At the bottom of a polyethylene spray tank, whose skin is 4 mm thick with a 30 mm hole, a spout must feed a plug-on pipe tee and hold a shut-off valve; 2,000 are needed a year. Below the skin, the tee's bore is 34 mm and begins 5 mm down; the valve is a snap-in cartridge, 24 mm across, pushed in from below, with a 24.8 mm collar and a barb that grip 14 mm between them, the barb level with the tank's inner face, and a 24.8 mm strainer slides up under it. The tee hangs on other supports, so the spout bears only the liquid's slight pressure and the pushing on, in pesticide and fertiliser.

Three things meet here: a weld to the tank, a seat for the valve and a seal to the tee. I turn the boss from HDPE, so that it can be spin-welded to the tank and needs no mould.

A 43.6 x 4 mm flange lies on the skin and a 29.9 mm pilot centres it in the hole. The flange ends 1 mm short of the tee.

Inside, the bore is 24 mm from the tank's inner face to 10 mm below the skin, then 25 mm. The step stops the valve's collar, and the barb hooks over the inner end: 4 + 10 = 14 mm. The wider part lets the strainer in.

Outside, the spigot is 33.6 mm across and reaches 24 mm below the skin. A groove with a 30.8 mm root takes a 30 x 2 mm O-ring, squeezed about 0.4 mm, or 20%. The spigot's end is coned, so the tee finds it.

The model, in OpenSCAD:

```openscad
// Outlet boss, drawn upside down: z runs down from the tank's skin, out of the tank.

$fn = 96;

TANK_WALL = 4;
TANK_SUMP = 230;
OUTLET_D = 33.6;
OUTLET_END = 206;

OUTLET_HIGH = TANK_SUMP - OUTLET_END;
OUTLET_NOSE = 1;  // plain nose
OUTLET_BORE = 25;
OUTLET_PILOT = 30;
SPOUT_FLANGE = 4;
SPOUT_LIP = 5;
OUTLET_GROOVE = [30.8, 15, 17.65];  // for an O-ring 30 x 2: its root, and its sides below the skin
VALVE_BORE = 24;
VALVE_STEP = 10;

// A half section (r, z), to revolve about Z.
module ring(bore, outside, z0, z1) {
    translate([bore / 2, z0])
        square([(outside - bore) / 2, z1 - z0]);
}

// Half section of the tube; z = 0 on the tank's skin.
module spout(d, high, nose, bore, pilot) {
    r = d / 2;
    polygon([
        [bore / 2, high],
        // its outer end
        [r - 2, high],
        [r - 2, high - nose],
        [r, high - nose - 2],
        [r, SPOUT_FLANGE],
        [r + SPOUT_LIP, SPOUT_FLANGE],
        [r + SPOUT_LIP, 0],
        // its pilot
        [pilot / 2 - 0.05, 0],
        [pilot / 2 - 0.05, 1 - TANK_WALL],
        [pilot / 2 - 0.8, -TANK_WALL],
        [bore / 2, -TANK_WALL]
    ]);
}

module outlet_boss() {
    rotate_extrude()
        difference() {
            union() {
                spout(OUTLET_D, OUTLET_HIGH, OUTLET_NOSE, OUTLET_BORE, OUTLET_PILOT);
                ring(VALVE_BORE, VALVE_BORE + 2, -TANK_WALL, VALVE_STEP);
            }
            ring(OUTLET_GROOVE[0], OUTLET_D + 2, OUTLET_GROOVE[1], OUTLET_GROOVE[2]);
        }
}

outlet_boss();
```
